Hobby servos drive the joints of a small robot arm. Each is screwed by its two ears to a sheet bracket, and the threads behind the bracket are the subject here.

- Each ear has two holes, 10 mm apart. M3 × 8 screws, set with thread lock, pass through 2.5 mm of ear and 1.9 mm of bracket.
- The servo's case stands 4.5 mm from the line through the holes.
- On the bracket's side, a bend begins 11 mm from the point midway between the holes, along that same line.
- No spanner fits in there, so the threads must not turn while the screws are driven.
- The strongest servo twists with 6 N m at stall, held by its four ear screws; the arm shakes while the robot drives.
- Outdoors.
- 80 a year.

Two loose nuts would each need holding. One strip with both threads can't turn, because each screw stops it from turning about the other.

After ear and bracket, 3.6 mm of screw is left. Steel of 3.04 mm uses nearly all of that and gives six turns of M3 thread. S235 takes such short threads better than aluminium would, and zinc plating keeps rust away. The strip's threads are plain, so it's the thread lock that keeps the screws from shaking loose.

The strip is 7 mm wide, which leaves 1 mm to the servo's case, and 17 mm long, which ends 2.5 mm before the bend. The outline is laser-cut with 1.5 mm corners; the two holes are then drilled and tapped in a jig, 10 mm apart.

The model, in FreeCAD:

```python
"""Nut strip. Takes both screws of a servo's ear, where no spanner has room."""

import FreeCAD as App
import Part
from FreeCAD import Vector

THICK = 3.04
EAR_PITCH = (49.5, 10)
STRIP_W, STRIP_L = 7, 17  # nut strips under the servos' ears


def pair(pitch, middle=(0, 0)):
    return [(middle[0], middle[1] + j * pitch / 2) for j in (-1, 1)]


t = THICK
holes = [(3, pair(EAR_PITCH[1]))]
corner = 1.5

part = Part.makeBox(STRIP_W, STRIP_L, t, Vector(-STRIP_W / 2, -STRIP_L / 2, 0))
upright = [e for e in part.Edges if e.BoundBox.ZLength > t / 2]
part = part.makeFillet(corner, upright)

for d, places in holes:
    for x, y in places:
        part = part.cut(Part.makeCylinder(d / 2, t + 2, Vector(x, y, -1)))

result = part
Part.show(result)
```
